- Closes the open top of a rowing machine's steel lever, where hands and clothing pass.
- The lever is a round tube, 54 mm outside and 48 mm inside, cut square.
- A rod crosses the tube's bore with its top edge 37 mm below the end.
- A sleeve with a 54.5 mm bore must pass over the closed end in service.
- At the end of each pull the lever leans 34° toward the back of a chest pad. The tube's near edge then stops 60 mm from it, and that gap should be kept.
- Sweat, disinfectant and knocks; it must stay in without glue.
- Two per machine, 2,000 a year.

EPDM rubber stands up to sweat and cleaners and is soft to a knuckle. The cap holds by its own squeeze: the skirt is 48.8 mm across in a 48 mm bore and 12 mm long, well short of the rod. It is cored out to 42 mm, so a 3.4 mm wall can give as it is pushed in.

The head is 54 mm, flush with the tube, so the sleeve passes over it. Its top slopes at 15°, from about 19 mm high down to 5 mm. The low side faces the chest pad. A level head of the same 12 mm mean height would reach about 4 mm further into the gap when the lever leans over. The upper edge is rounded. Even so, the low side reaches 2 mm past the tube's near edge at full lean, which on a lever of the present length would leave 58 mm of the 60 mm gap. The lever's designer is therefore asked to cut the tube 4 mm shorter: that draws its end back by 4 × sin 34° = 2.2 mm, which restores the 60 mm. The same cap fits, and the rod, then 33 mm down, still clears the skirt.

The slope, rounding and hollow skirt come out of one compression mould.

The part in CadQuery (millimetres):

```python
"""Lever cap."""

from math import radians, tan
import cadquery as cq

WALL = 3
LEVER = 54
LEVER_CAP = (LEVER, 12, 0, 15)


def make_plug(diameter, head=4, rim=0, slant=0):
    """A rubber tube cap: a rounded head on a hollow skirt that is 0.8 tight in the tube."""
    radius = diameter / 2
    slope = tan(radians(slant))
    low = head - radius * slope
    above = (
        cq.Workplane("YZ")
        .polyline([
            (-diameter, head - diameter * slope),
            (diameter, head + diameter * slope),
            (diameter, head + 2 * diameter),
            (-diameter, head + 2 * diameter),
        ])
        .close()
        .extrude(diameter, both=True)
    )
    cap = (
        cq.Workplane("XY")
        .circle(radius + rim)
        .extrude(2 * head)
        .cut(above)
        .faces(">Z")
        .edges()
        .fillet(low - 2)
    )
    skirt = cq.Workplane("XY").circle(radius - WALL + 0.4).extrude(-12)
    hollow = (
        cq.Workplane("XY", origin=(0, 0, low - 4))
        .circle(radius - WALL - 3)
        .extrude(-head - 12)
    )
    return cap.union(skirt).cut(hollow)


result = make_plug(*LEVER_CAP)
```
